Closes the encoder room at the back of a servo motor, and comes off for service. Datum: the housing's rear face and the shaft axis; "x4" means every 90°.

The housing is 110 square there, with its corners cut back through (55, 34), (38, 38) and (34, 55), R6. Its opening clears a 99 mm circle. M3 countersunk screws x4 go in at (49, -29). Open 7 mm holes x4 at (49, 30) lie outside the seal and must stay uncovered.

A foam gasket, 1.5 mm thick, lies between the two and must be squeezed to 1.0 mm, no more and no less. The encoder, 50 across, ends 1.1 mm below the housing's face. Nothing may stand more than 5 mm behind that face. There is no load but handling and splash water. 8,000 a year.

The gasket decides this part. Foam can't set its own squeeze under a screw, so each screw hole has a stop 5.6 mm across and 1.0 mm high that lands on the housing. The screws can then be tightened fully.

I cast it in A380, because stops, lip and plate come out of the die together and only the four holes need drilling. The plate is 2.5 mm thick. The countersink takes 1.7 mm of that, and the stop behind it leaves 1.8 mm under the head. With the gasket, the cover ends 3.5 mm behind the housing.

A round lip, 97.4 mm across and 3 mm deep, drops into the opening and keeps the cover in place while the screws go in. Arcs of 10 mm radius cut the edge away round the four open holes. The outer edge is rounded to 1 mm and drafted 3 degrees.

The part in CadQuery (millimetres):

```python
"""Rear cover. z = 0 is the plate's gasket side, 1 mm behind the housing's rear face when fitted; z points to the rear."""

import math
import cadquery as cq

FRAME = 110
LOBE_TIP = 34  # from the middle of a side to where the recess wall meets it
RECESS = 38  # inner corner of a recess, from both middle planes
LOBE_R = 6
LOBE_OUT, LOBE_ASIDE = 49, 29  # centre of a lobe
FREE_SPOT = (LOBE_OUT, -LOBE_ASIDE)  # a cover screw, x4
LEAD_IN = 0.5  # radius on the lip's free edges
COVER_T, COVER_DRAFT, COVER_EDGE = 2.5, 3, 1
CUTOUT_SPOT, CUTOUT_R = (54, 32), 10  # the cover is cut away round each open hole in the housing
LIP_D, LIP_T, LIP_H = 97.4, 2, 3
M3_HOLE, M3_SINK = 3.4, 6.8  # for ISO 10642
GASKET_FITTED = 1
STOP_D = 5.6


def lean(depth, angle):
    """How far a face moves aside over depth at that angle."""
    return depth * math.tan(math.radians(angle))


def polar(radius, angle):
    return radius * math.cos(math.radians(angle)), radius * math.sin(math.radians(angle))


def turned(spot, angle):
    """A corner (x, y), turned about the axis."""
    c, s = polar(1, angle)
    return (spot[0] * c - spot[1] * s, spot[0] * s + spot[1] * c)


def pinwheel(spot):
    return [turned(spot, 90 * k) for k in range(4)]


BODY_CORNERS = [turned(corner, 90 * k) for k in range(4) for corner in ((FRAME / 2, LOBE_TIP), (RECESS, RECESS), (LOBE_TIP, FRAME / 2))]


def body_outline():
    return cq.Sketch().polygon([*BODY_CORNERS, BODY_CORNERS[0]]).vertices().fillet(LOBE_R).reset()


def cover_outline():
    def on_cutout(v):
        return any(abs(math.dist(v.toTuple()[:2], spot) - CUTOUT_R) < 0.01 for spot in pinwheel(CUTOUT_SPOT))

    return (
        body_outline()
        .push(pinwheel(CUTOUT_SPOT))
        .circle(CUTOUT_R, mode="s")
        .reset()
        .clean()
        .vertices()
        .filter(on_cutout)
        .fillet(1.5 * COVER_EDGE)
        .reset()
    )


def cover_casting():
    slant = lean(LIP_H, COVER_DRAFT)
    lip_corners = [(LIP_D / 2, 0), (LIP_D / 2 - slant, -LIP_H), (LIP_D / 2 - LIP_T + slant, -LIP_H), (LIP_D / 2 - LIP_T, 0)]
    lip_outline = cq.Sketch().polygon([*lip_corners, lip_corners[0]]).vertices("<Y").fillet(LEAD_IN).reset()

    plate = (
        cq.Workplane("XY")
        .placeSketch(cover_outline())
        .extrude(COVER_T, taper=COVER_DRAFT)
        .faces(">Z")
        .edges()
        .fillet(COVER_EDGE)
    )
    lip = cq.Workplane("XZ").placeSketch(lip_outline).revolve(360, (0, 0, 0), (0, 1, 0))  # centres the cover
    stop = cq.Solid.makeCone(
        STOP_D / 2,
        STOP_D / 2 - lean(GASKET_FITTED, COVER_DRAFT),
        GASKET_FITTED,
        pnt=cq.Vector(0, 0, 0),
        dir=cq.Vector(0, 0, -1),
    )
    stops = cq.Workplane("XY").pushPoints(pinwheel(FREE_SPOT)).eachpoint(lambda loc: stop.moved(loc))
    return plate.union(lip).union(stops)


cover = (
    cover_casting()
    .copyWorkplane(cq.Workplane("XY", origin=(0, 0, COVER_T)))
    .pushPoints(pinwheel(FREE_SPOT))
    .cskHole(M3_HOLE, M3_SINK, 90)
)

result = cover
```
